Two upright rails form the spine of a warehouse robot's welded frame. Positions are given from the wheel axle (rear positive) / above the floor, in mm.

- Stands on a base plate at height 33, between cross channels at -220 and +220. The weld along its foot skips 40 under the pivot, where the pin's collar comes within 2 of the base plate. The rear channel's top is at 113, with an outside bend of radius 20.
- Pivot pin: 20.04 spigot, pressed in at 95/55; its 40 collar is clamped to the rail and passes on up to 160 N m.
- A 60 square gearmotor passes through at 0/75, its sockets 6 further forward. It then swings about the pivot, 6 degrees up and 5 down.
- A welded spring lug at 226 to 238, heights 120 to 160, pushes rearward with 855 N.
- Top cover: M4 from above at -126 and 204, height 304.
- M8x1 switches at -126/194 and -126/261.
- 60 mm fan at -178/178, M4 at 50 pitch, blowing through; cable duct, M4 at -70/180 and 170/180.
- 1,000 a year, one part for both sides.

Every interface lies in one plane, so the rail is a flat laser-cut plate of 8 mm S235 with no bends. The pivot hole is cut undersize and reamed to 20 H7, since a laser can't hold a press fit of 0.04 mm. The holes in its face go straight through, which lets one part serve both sides. For the same reason the pivot hole has a 0.5 mm lead-in at both mouths: with one on one face only, the pin would go in at a sharp edge on one side of the robot.

A window 90 mm wide and open at the foot runs up to 125. At full swing the gearmotor's upper corner reaches about 118, so 7 mm remain. The plate round the pivot hole stays flat and uncut, because the 40 mm collar passes its moment into that face.

Most of the rail reaches up to height 215, enough to back the fan's frame at 208. Only two horns rise to 304 for the cover, and the front one also holds the upper switch. Their M4 threads run 10 mm down into the edge.

At the rear a tongue reaches over the channel to 294, so it can be welded along the top as well. It reaches up to height 165 beside the spring lug, and backs the lug's full height. The inner corner has a radius of 16, which clears the channel's bend. The fan blows through a 56 mm hole.

The model, in OpenSCAD:

```openscad
// Side rail. Drawn flat: x runs along the robot, and y is the height.

$fn = 96;
eps = 0.01;

PITCH = 0.7;  // ISO coarse thread, M4
LEAD_IN = 0.5;
TOP_Z = 304;
BASE_Z = 25;
BASE_T = 8;
FLOOR_Z = BASE_Z + BASE_T;
RAIL_T = 8;
RAIL_Z = 215;
RAIL_WINDOW = [90, 125];
RAIL_EYE = 56;
HORNS = [-126, 204];  // x of the horns, which carry the top cover
BRIDGE_Y = 294;
BRIDGE_W = 148;
BRIDGE_T = 8;
BRIDGE_Z = 105;
RAIL_Y = BRIDGE_Y - BRIDGE_W / 2;
BRIDGE_TOP = BRIDGE_Z + BRIDGE_T;
GUSSET_Z = 165;
PIVOT_Y = 95;
PIVOT_Z = 55;
PIVOT_SPIGOT = 20;
LUG_Y = 226;
LUG_T = 12;
STROKE = 60;
CARRIAGE_Z = 190;
CARRIAGE_T = 15;
CARRIAGE_TOP = CARRIAGE_Z + CARRIAGE_T;
LIMIT_Z = [CARRIAGE_Z + 4, CARRIAGE_TOP + STROKE - 4];
FAN = [-178, 178];
FAN_SCREWS = [for (b = [-1, 1], a = [-1, 1]) [25 * a, 25 * b]];
DUCT = [50, 180];
DUCT_SCREWS = [[-120, 0], [120, 0]];

RAIL_TAPS = concat([for (s = FAN_SCREWS) FAN + s], [for (s = DUCT_SCREWS) DUCT + s]);
LIMIT_SENSORS = [for (z = LIMIT_Z) [HORNS[0], z]];
HORN_THREAD = 10;

width = RAIL_WINDOW[0];
high = RAIL_WINDOW[1];
front = HORNS[0];
rear = HORNS[1];
corners = [
    [-RAIL_Y, FLOOR_Z],
    [-width / 2, FLOOR_Z],
    [-width / 2, high, 12],
    [width / 2, high, 12],
    [width / 2, FLOOR_Z],
    [RAIL_Y, FLOOR_Z],
    [RAIL_Y, BRIDGE_TOP, 16],
    [BRIDGE_Y, BRIDGE_TOP],
    [BRIDGE_Y, BRIDGE_TOP + 8],
    [LUG_Y + LUG_T + 6, GUSSET_Z, 10],
    [RAIL_Y, GUSSET_Z, 10],
    [RAIL_Y, TOP_Z],
    [rear - 12, TOP_Z],
    [rear - 12, RAIL_Z, 10],
    [front + 12, RAIL_Z, 10],
    [front + 12, TOP_Z],
    [front - 12, TOP_Z],
    [front - 12, RAIL_Z, 10],
    [-RAIL_Y, RAIL_Z, 10]
];

function xy(c) = [c[0], c[1]];
function unit(v) = v / norm(v);

// Points of the arc that rounds corner c between its neighbours.
function arc(before, c, after, r) =
    let (
        u = unit(before - c),
        v = unit(after - c),
        angle = acos(u * v),
        centre = c + unit(u + v) * r / sin(angle / 2),
        start = c + u * r / tan(angle / 2) - centre,
        from = atan2(start[1], start[0]),
        turn = sign(cross(v, u)) * (180 - angle),
        steps = ceil($fn * abs(turn) / 360)
    )
    [for (i = [0 : steps]) centre + r * [cos(from + turn * i / steps), sin(from + turn * i / steps)]];

// A closed outline through corners [u, v] or [u, v, radius].
module outline(corners) {
    n = len(corners);
    polygon([
        for (i = [0 : n - 1])
            let (c = corners[i])
            each len(c) == 3
                ? arc(xy(corners[(i + n - 1) % n]), xy(c), xy(corners[(i + 1) % n]), c[2])
                : [c]
    ]);
}

module discs(spots, diameter) {
    for (s = spots)
        translate(s) circle(d = diameter);
}

// A through hole with both mouths chamfered.
module chamfered_hole(diameter, depth, edge) {
    r = diameter / 2;
    rotate_extrude()
        polygon([
            [0, -eps],
            [r + edge + eps, -eps],
            [r, edge],
            [r, depth - edge],
            [r + edge + eps, depth + eps],
            [0, depth + eps]
        ]);
}

// A blind thread down from z = 0, drilled three pitches deeper.
module tapped(size, depth) {
    tap_drill = size - PITCH;
    drilled_depth = depth + 3 * PITCH;
    rotate_extrude()
        polygon([
            [0, -drilled_depth - 0.3 * tap_drill],
            [tap_drill / 2, -drilled_depth],
            [tap_drill / 2, -depth],
            [size / 2, -depth],
            [size / 2, eps],
            [0, eps]
        ]);
}

difference() {
    linear_extrude(RAIL_T)
        difference() {
            outline(corners);
            discs([FAN], RAIL_EYE);
            discs(RAIL_TAPS, 4);
            discs(LIMIT_SENSORS, 8);
        }

    // on the robot's other side the pin comes in at the lower face
    translate([PIVOT_Y, PIVOT_Z, 0])
        chamfered_hole(PIVOT_SPIGOT, RAIL_T, LEAD_IN);

    for (y = HORNS)
        translate([y, TOP_Z, RAIL_T / 2])
            rotate([-90, 0, 0])
                tapped(4, HORN_THREAD);
}
```
